Two small motors lie across a robot's forearm, and each needs a mount that lets its belt be tensioned. From the motor's axis: the casting has M4 threads 25.9 mm ahead and 25.1 mm behind, both 15.5 mm above, in seats level with the motor's front face. The recess round them ends 34.8 mm ahead, 32.6 mm behind and 23.4 mm above, and the other motor's body begins 28 mm below. Beside the motor's own body, the casting stands 21.2 mm ahead and behind. The motor is 40 mm square, with a 30 mm pilot and two M4 threads on a 46 mm circle at 45°. The belt leads forward and 10° downward, pulling with up to 150 N about 19 mm in front of the face. Heat must get from motor to casting. That makes 800 mounts a year.

Seats and motor face are level, so a flat plate lies across both and no bend is needed. It is laser cut from 3 mm aluminium 5052, which carries the motor's heat to the casting better than steel.

The two 4.5 mm wide slots have 3 mm of travel and are turned 10°, along the line of the belt. Sliding the plate back and slightly up therefore tightens the belt without shifting it sideways. A 30.2 mm hole locates the motor's pilot.

The outline reaches 32.5 mm ahead of the axis and 21 mm below it, clear of the other motor. Toward the rear it stops at 22 mm, and only an ear at the top runs on to 31.3 mm to take the rear screw. Only that ear comes near the wall as the plate slides back, and it leaves 1.3 mm. The motor's body meets the casting first, after 1.2 mm either way, so about 2.4 mm of the slots' travel can be used.

CAD program (FreeCAD, mm):

```python
"""Wrist motor plate. Only an ear reaches to the rear screw, so that the plate can slide back to tension the belt.
The origin is on the motor's axis, in its front face; x points to the rear and y down."""

import math
import FreeCAD as App
import Part
from FreeCAD import Vector

CLEAR = {3: 3.4, 4: 4.5, 5: 5.5, 6: 6.6, 8: 9, 10: 12}
THICK = 3.04


def polar(r, angle, centre=(0, 0)):
    return (centre[0] + r * math.cos(math.radians(angle)), centre[1] + r * math.sin(math.radians(angle)))


def bolt_circle(d, count, start=None):
    return [polar(d / 2, (180 / count if start is None else start) + 360 * k / count) for k in range(count)]


def sketch(outline):
    """A polygon; a third number at a corner is its radius."""
    points = [Vector(p[0], p[1], 0) for p in outline]
    corners = []
    for i, (x, y, *radius) in enumerate(outline):
        corner = points[i]
        if not radius or not radius[0]:
            corners.append((corner, None, corner))
            continue
        r = radius[0]
        back = (points[i - 1] - corner).normalize()
        ahead = (points[(i + 1) % len(points)] - corner).normalize()
        half = back.getAngle(ahead) / 2
        start = corner + back * (r / math.tan(half))
        end = corner + ahead * (r / math.tan(half))
        middle = corner + (back + ahead).normalize() * (r / math.sin(half) - r)
        corners.append((start, middle, end))
    edges = []
    for i, (start, middle, end) in enumerate(corners):
        edges.append(Part.makeLine(corners[i - 1][2], start))
        if middle is not None:
            edges.append(Part.Arc(start, middle, end).toShape())
    return Part.Face(Part.Wire(edges))


MOTOR_100 = {"pilot": 30, "circle": 46, "screw": 4, "screws": 2}
WRIST_BELT = {"pitch": 3, "small": 20, "large": 20, "belt": 336}  # HTD pitch, teeth of both pulleys, the belt's length
WRIST_BELT_RISE = 10  # degrees, from the wrist's centre up to the upper motor


def motor_bolts(motor):
    return bolt_circle(motor["circle"], motor["screws"], 45)


def centres(drive):
    """The distance between the shafts that the belt's length gives."""
    span = drive["belt"] - drive["pitch"] * (drive["small"] + drive["large"]) / 2
    step = drive["pitch"] * (drive["large"] - drive["small"]) / math.pi
    return round((span + math.sqrt(span**2 - 2 * step**2)) / 4, 1)


WRIST_MOTOR = polar(centres(WRIST_BELT), WRIST_BELT_RISE)  # the upper one; the lower is turned half round the forearm's axis
PLATE_SCREWS = [(110, 39.5), (161, 39.5)]
SLOT, SLOT_TRAVEL = 0.1, 3  # play of a motor's pilot; the travel of the slots that tension a belt


def holes(spots, d):
    """Round faces, for the holes in a plate."""
    return [Part.Face(Part.Wire(Part.makeCircle(d / 2, Vector(x, y, 0)))) for x, y in spots]


def plate(outline, openings, thick):
    up = Vector(0, 0, thick)
    return outline.extrude(up).cut([opening.extrude(up) for opening in openings])


def slots(spots, screw, turn=0):
    r, half = CLEAR[screw] / 2, SLOT_TRAVEL / 2
    shape = Part.Face(Part.Wire([
        Part.makeLine(Vector(-half, -r, 0), Vector(half, -r, 0)),
        Part.Arc(Vector(half, -r, 0), Vector(half + r, 0, 0), Vector(half, r, 0)).toShape(),
        Part.makeLine(Vector(half, r, 0), Vector(-half, r, 0)),
        Part.Arc(Vector(-half, r, 0), Vector(-half - r, 0, 0), Vector(-half, -r, 0)).toShape(),
    ]))
    rotation = App.Rotation(Vector(0, 0, 1), turn)
    return [shape.transformed(App.Placement(Vector(x, y, 0), rotation).toMatrix()) for x, y in spots]


def motor_holes(motor):
    return holes([(0, 0)], motor["pilot"] + 2 * SLOT) + holes(motor_bolts(motor), CLEAR[motor["screw"]])


WRIST_PLATE_SLOTS = [(x - WRIST_MOTOR[0], WRIST_MOTOR[1] - z) for x, z in PLATE_SCREWS]

outline = sketch([(-32.5, -21.3, 3.5), (31.3, -21.3, 3.5), (31.3, -8, 3.5), (22, -8, 2), (22, 21, 3.5), (-32.5, 21, 3.5)])

result = plate(outline, motor_holes(MOTOR_100) + slots(WRIST_PLATE_SLOTS, 4, -WRIST_BELT_RISE), THICK)
Part.show(result)
```
